- Job: the outer edge of a spiral ramp on the outside of a vibrating feeder bowl; it keeps small circuits from sliding off.
- Datum: the bowl's vertical axis.
- Bowl wall: outer radius 145 mm.
- Ramp: stainless, flat on top from radius 145.1 to 159.1, falling 59 mm over 201°, counter-clockwise seen from above.
- Devices: 10.3 mm wide over the leads, at most 10.65 mm, and at most 2.65 mm high, about 0.5 g, moving in single file.
- Motion: the bowl twists ±0.15° at about 60 Hz.
- Environment: indoors, static-protected, earthed through the ramp.
- One on each bowl, 120 a year.

Between wall and lip a device needs room to slide but not to turn. The lip's inner face lies at radius 156.6 mm, which makes a channel 11.6 mm wide for a 10.3 mm device. The widest, 10.65 mm, still has about 0.9 mm of play.

The bar is 2 mm wide and 4 mm high, well above the 2.65 mm device. Its outer face lies at radius 158.6, so 0.5 mm of ramp remains outside it along the weld.

It is wound from 304 flat bar to the ramp's own left-handed pitch, 106 mm a turn, and follows the ramp from end to end. Cut from sheet, the same strip would still have to be rolled and twisted.

Shaking loads it little: at this radius the twist gives about 59 m/s², and the bar weighs 35 g, so the whole weld carries some 2 N. The same steel as the ramp welds without a coating and conducts charge away.

CAD program (FreeCAD, mm):

```python
"""Ramp lip."""

import math

import FreeCAD as App
import Part
from FreeCAD import Vector

BOWL_R = 145
RAMP_ANGLES, RAMP_PITCH, RAMP_LIP = (-2, 200), 106, (2, 4)


def span(pair):
    return pair[1] - pair[0]


RAMP_TURNS = (span(RAMP_ANGLES) - 1) / 360
LIP_R = BOWL_R + 11.6 + RAMP_LIP[0] / 2
section = RAMP_LIP
radius = LIP_R
pitch = -RAMP_PITCH
turns = RAMP_TURNS

helix = Part.makeHelix(abs(pitch), abs(pitch) * turns, radius, 0, pitch < 0)
path = Part.Wire(helix.Edges)
start = Vector(radius, 0, 0)

# The section stands square to the helix, with its width along the radius
tangent = Vector(0, math.copysign(2 * math.pi * radius, pitch), abs(pitch))
tangent.normalize()
across = Vector(section[0] / 2, 0, 0)
up = tangent.cross(Vector(1, 0, 0)) * (section[1] / 2)
corners = [
    start - across - up,
    start + across - up,
    start + across + up,
    start - across + up,
]
profile = Part.makePolygon(corners + corners[:1])

result = path.makePipeShell([profile], True, True)
Part.show(result)
```
